- A chiller's over-temperature stop is set with a small dial on the control panel. This collar round the dial keeps hands and sleeves from changing the setting, and seals the panel's film at the hole.
- Datum: outer face of the film, on the dial's axis.
- Thermostat bush: M10x1, standing 5 mm out of the film.
- Film: 10.5 mm hole, to be covered and pressed down all round. Scale ticks start 9 mm from the axis and must stay visible.
- Dial: 11.4 mm across at most, lying between 6 and 14 mm from the film. It turns through 216° by screwdriver, and moves 0.7 mm inward when pressed for a reset. It must never rub.
- Loads: knocks and hand tightening.
- Room air at 10 to 35 °C, with splashes of water and glycol.
- Quantity: 1,500 a year.

A dial that stands proud gets turned by accident, so the guard is 14 mm high and ends level with the dial's face. Fingers then find no rim to grip, but a fingertip can still press it for a reset.

I mould it in ABS, which is tough enough for knocks. The outside narrows from 17 to 15.4 mm and the bore opens from 12 to 12.3 mm toward the front, so both leave the tool easily.

- **Thread.** M10x1 over the first 5 mm uses the whole length of the bush. It is moulded in by a core that unscrews.
- **Foot.** The 17 mm face covers the film's 10.5 mm hole with over 3 mm all round and presses it down. It stops 0.5 mm short of the ticks.
- **Bore.** It leaves about 0.4 mm round the dial.

The front edge is rounded to 0.8 mm for the fingers.

CAD program (OpenSCAD, mm):

```openscad
// Dial guard. Screws on the limiter's M10x1 bush and seals the keypad round it.

$fn = 96;

GUARD_D = 17;
GUARD_L = 14;
GUARD_THREAD = 5;
TOP_D = GUARD_D - 1.6;
TOP_FILLET = 0.8;
eps = 0.01;

// Revolves a run of [diameter, z], closed along the axis.
module turned(profile) {
    rotate_extrude()
        polygon(concat(
            [[0, profile[0][1]]],
            [for (p = profile) [p[0] / 2, p[1]]],
            [[0, profile[len(profile) - 1][1]]]
        ));
}

// Top fillet, tangent to the tapered wall and the top face.
taper = atan((GUARD_D - TOP_D) / 2 / GUARD_L);
fillet_x = TOP_D / 2 - TOP_FILLET * tan(45 - taper / 2);
fillet_z = GUARD_L - TOP_FILLET;
fillet_steps = 24;
top_fillet = [
    for (i = [0 : fillet_steps])
        let (a = taper + (90 - taper) * i / fillet_steps)
            [2 * (fillet_x + TOP_FILLET * cos(a)), fillet_z + TOP_FILLET * sin(a)]
];

difference() {
    turned(concat([[GUARD_D, 0]], top_fillet));
    turned([
        [10, -eps], [10, GUARD_THREAD], [12, GUARD_THREAD],
        [12.3, GUARD_L], [12.3, GUARD_L + eps]
    ]);
}
```
